Inside a walker's brake handle, a cam pushes a cross pin along a straight track. The part wanted here links that pin to the brake wire. Datum: the pin's axis, with x along the wire.

- Pin: 4 mm diameter. It slides 8.8 mm and must be free to turn.
- On the pin, centred, sits a roller 8 mm long, which runs in a cam plate 7.6 mm thick. Within 4 mm of the centre plane, the first 13.5 mm from the pin must stay free for the cam.
- Track rollers begin 6.4 mm to each side of the centre.
- A rib stands across the wire at x = 21.8 mm.
- Wire: 1.5 mm, with an end nipple 4 mm in diameter and 4 mm long. It must pull exactly in line.
- Wire pull: up to 350 N at full squeeze, as an estimate.
- Damp is likely; no upkeep.
- Number: 4,000 a year.

A U-shaped strap pulls evenly on both sides of the cam, so the pin doesn't tilt. It is laser-cut from 2 mm stainless 304, which needs no coating, and bent twice. A press brake can't make the second bend: the first leg, 22.5 mm long inside, would strike the punch, as the gap is only 8.4 mm. So a bar 8.4 mm wide, with edges rounded to 2 mm, presses the blank into a channel and makes both bends at one stroke. This small tool has to be made, and set for spring-back on the first pieces.

The legs stand 8.4 mm apart, 0.2 mm clear of the roller on each side. Outside they measure 12.4 mm, 0.2 mm clear of each track roller. The web's outer face is at 20 mm, so the nipple starts at 14 mm, beyond the cam, and the rib stays clear.

Bends of 2 mm inside radius leave 4.4 mm of flat web, just enough for the nipple. The wire passes through a 2 mm hole. Taken as a simple beam, the web sees 175 N × 4.35 mm / 4.7 mm³ = 162 MPa. In 1.5 mm sheet it would be about 270 MPa, above the steel's yield. The leg ends are rounded about the 4.1 mm pin holes.

CAD program (OpenSCAD, mm):

```openscad
// Wire yoke. Straddles the cam, hangs on the cable pin and holds the wire's nipple; the wire leaves along +X.

$fn = 96;
eps = 0.01;

CABLE_PIN_D = 4;
YOKE_W = 9;
YOKE_T = 2;
YOKE_GAP = 8.4;
YOKE_L = 20;
YOKE_HOLE = 2;

YOKE_BEND = 1.5 * YOKE_T;  // radius of the strip's middle line

module slot(length, w) {
    hull() {
        circle(d = w);
        translate([length, 0]) circle(d = w);
    }
}

// Spans the centres of both bends and runs out past the open end
module bend_core() {
    translate([-YOKE_L, -(YOKE_GAP - 2 * YOKE_T) / 2])
        square([2 * YOKE_L - 2 * YOKE_T, YOKE_GAP - 2 * YOKE_T]);
}

// The section of the bent strip: x is X, along the wire; y is Z, along the pin
module band() {
    intersection() {
        difference() {
            offset(r = YOKE_BEND + YOKE_T / 2) bend_core();
            offset(r = YOKE_BEND - YOKE_T / 2) bend_core();
        }
        translate([-YOKE_W / 2, -YOKE_GAP])
            square([2 * YOKE_L, 2 * YOKE_GAP]);
    }
}

module yoke() {
    difference() {
        intersection() {
            rotate([90, 0, 0])
                linear_extrude(YOKE_W, center = true) band();
            linear_extrude(20, center = true)
                slot(2 * YOKE_L, YOKE_W + 0.02);
        }
        cylinder(d = CABLE_PIN_D + 0.1, h = 20, center = true);
        translate([YOKE_L - 2 * YOKE_T, 0, 0])
            rotate([0, 90, 0])
                cylinder(d = YOKE_HOLE, h = 2 * YOKE_T + eps);
    }
}

yoke();
```
